Four posts hold two plates 30 mm apart in a small drone. The plates have 3.2 mm holes, and M3 screws come through them into both ends of each post. Measured from the post's end faces, the screws reach between 4.6 and 6 mm inside.

The posts are also rails. Soft sleeves with bores of 4.7 and 4.8 mm are pushed over them by hand. Those of the pilot's camera must stay at whatever height they are set, despite vibration, and they may be moved often.

In a 10 g landing a post carries about 9 N along its axis from the battery and camera above; side knocks come on top. The posts are in full view, and mass counts. We use 2,000 a year.

A 5 mm post stretches the smaller sleeves by 0.3 mm and the larger by 0.2 mm, which gives the grip. A diamond knurl over the whole length keeps a set sleeve from creeping under vibration.

The axial load is trivial, so the threads set the section: M3 leaves a 1 mm wall. Aluminium 6061-T6 holds these threads, is light and turns well from bar.

Each end is tapped 8 mm deep in a hole drilled to 10 mm, so the deepest screw stops 2 mm short of the thread's end. That leaves 10 mm solid in the middle. Small chamfers of 0.2 mm at the rims and thread mouths help sleeves and screws to start. The post is the same from either end, so it can't be fitted upside down. Anodising finishes the visible surface.

The part in CadQuery (millimetres):

```python
"""Standoff."""

import cadquery as cq

POST_H = 30
POST_D, POST_CHAMFER = 5, 0.2  # diamond knurl over the whole length
POST_THREAD, POST_DRILLED = 8, 10  # M3 at both ends, depths
M3 = 3
TAP_DRILL = 2.5

post = cq.Workplane("XY").circle(POST_D / 2).extrude(POST_H)
for end in ("<Z", ">Z"):
    post = (
        post.faces(end)
        .workplane(origin=(0, 0, 0))
        .cboreHole(TAP_DRILL, M3, POST_THREAD, depth=POST_DRILLED)
    )
post = post.faces("<Z or >Z").edges().chamfer(POST_CHAMFER)

result = post
```
